The forearm of a small robot arm is a shaft with a socket in its elbow end. This part closes that end and carries the elbow's bracket. It also fixes the angle between the elbow and wrist axes, which must come out parallel every time the arm is rebuilt.

From the shaft's end face: the socket is 5 in diameter and 12 deep, and an M3 set screw enters it radially at 6. The shaft is 11 across. On the other side, with its face 3.5 from the shaft's end, sits a 2 mm bracket with four M3 clearance holes on a 14 mm circle. One hole must line up with the set screw. The bracket's screws reach 4 in.

Bending reaches 0.93 N m. Build two a year, for indoor use.

Parallel axes have to come from the part and not from the fitter's eye. So the set screw stands on a milled flat, cut from the same zero as the four tapped holes, and one hole lines up with it.

The flange is 20 in diameter and 3.5 thick. Its spigot is 4.96, for 0.04 of play in the socket, and 11 long, so it stops short of the 12 mm bottom. Both are turned from 6061-T6 in one chucking, which keeps the seat square to the spigot.

The bracket needs shorter screws. Reaching 4 in, its M3x6 come 0.5 out of the flange, and there the gap to the shaft is 7 - 1.5 - 5.5 = 0, so a tip can bite into its side. The bracket's designer is therefore asked for M3x5, which reach 3 in and end 0.5 inside the flange.

The flat is 4 long and lies 1.5 from the axis. It doesn't run out to the tip: round shoulders remain at both ends, so a slightly loose screw still keeps the spigot in. The flat leaves the weakest section. Even with the full moment there, it sees 930 N mm / 8.4 mm³ = 111 MPa, under half of the alloy's yield.

CAD program (CadQuery, mm):

```python
"""Forearm flange. The bracket's face lies on z = 0, the shaft's end face on z = 3.5; the spigot points to +z."""

import cadquery as cq

M3 = 3
PATTERN_R = 7
FLANGE_D = 20
FLANGE_T = 3.5  # for M3x5 screws through the 2 mm bracket; M3x6 would come out beside the shaft
SPIGOT_D = 5
SPIGOT_L = 11
SPIGOT_PLAY = 0.04
SPIGOT_LEAD = 0.5
SET_SCREW_AT = 6
FLAT_R = 1.5
FLAT_L = 4
EDGE = 0.2


def tapped_flange():
    return (
        cq.Workplane("XY")
        .circle(FLANGE_D / 2)
        .extrude(FLANGE_T)
        .edges("%CIRCLE")
        .chamfer(EDGE)
        .faces(">Z")
        .workplane(origin=(0, 0, FLANGE_T))
        .polarArray(PATTERN_R, 0, 360, 4)
        .hole(M3)
    )


FLAT_Z = FLANGE_T + SET_SCREW_AT


def make_forearm_flange():
    """The set screw stands on the flat, which sets the wrist's axis parallel to the elbow's; its shoulders keep the spigot in."""
    spigot = (
        cq.Workplane("XY")
        .circle((SPIGOT_D - SPIGOT_PLAY) / 2)
        .extrude(FLANGE_T + SPIGOT_L)
        .faces(">Z")
        .edges()
        .chamfer(SPIGOT_LEAD)
    )
    flat = cq.Workplane("XY", origin=(-FLAT_R - SPIGOT_D / 2, 0, FLAT_Z)).box(SPIGOT_D, SPIGOT_D, FLAT_L)
    return tapped_flange().union(spigot).cut(flat)


result = make_forearm_flange()
```
